The operator steers a 14.5 kg cloth cutter with one hand on this grip, which points straight back from the machine's column. He pushes with up to 100 N along it, draws the machine back by it, and turns it through curves all day. The grip is held by an M10 steel stud, 150 mm long, of which 20 mm must stand out to pass a 2 mm plate and screw into the column. The column may reach 55 °C and houses mains wiring. A trigger for the fingers lies 25.5 mm below the grip's axis and 27 mm to one side, reaching 58 mm back from the column. 3,000 grips a year.

Hours of holding near a warm, electrical column call for a material that insulates and doesn't soften, so the grip is phenolic. It is compression moulded round the stud, which can't then work loose in a glued or tapped hole.

The grip is 136 mm long and covers 130 mm of the stud, with 6 mm of phenolic over its end. The shape is round, so it has no set position when it is screwed in.

A collar 33 mm across near the column gives the hand something to push against. Behind it the grip narrows to 25.3 mm, beside the trigger, where the fingers must reach down. It then swells to about 37 mm near the end, so that the hand doesn't slip off when drawing the machine back. At the waist 7.6 mm of phenolic remains round the stud.

The part in CadQuery (millimetres):

```python
"""Grip, drawn upright: z = 0 is the end that meets the plate, 2 mm behind the column, and +Z points back from the machine."""

import cadquery as cq

STUD_OUT, STUD_LENGTH = 20, 150

result = (
    cq.Workplane("XZ")
    .moveTo(0, 136)
    .lineTo(0, STUD_LENGTH - STUD_OUT)
    .lineTo(5, STUD_LENGTH - STUD_OUT)
    .lineTo(5, 0)
    .lineTo(13, 0.2)
    .lineTo(14, 8)
    .lineTo(16.5, 13)
    .spline(
        [(15.5, 20), (13, 32), (14, 55), (18.3, 116)],
        tangents=[(0, 1), (0.05, 1)],
        includeCurrent=True,
    )
    .spline(
        [(13.5, 130), (0, 136)],
        tangents=[(0.05, 1), (-1, 0)],
        includeCurrent=True,
    )
    .close()
    .revolve(360, (0, 0, 0), (0, 1, 0))
)
```
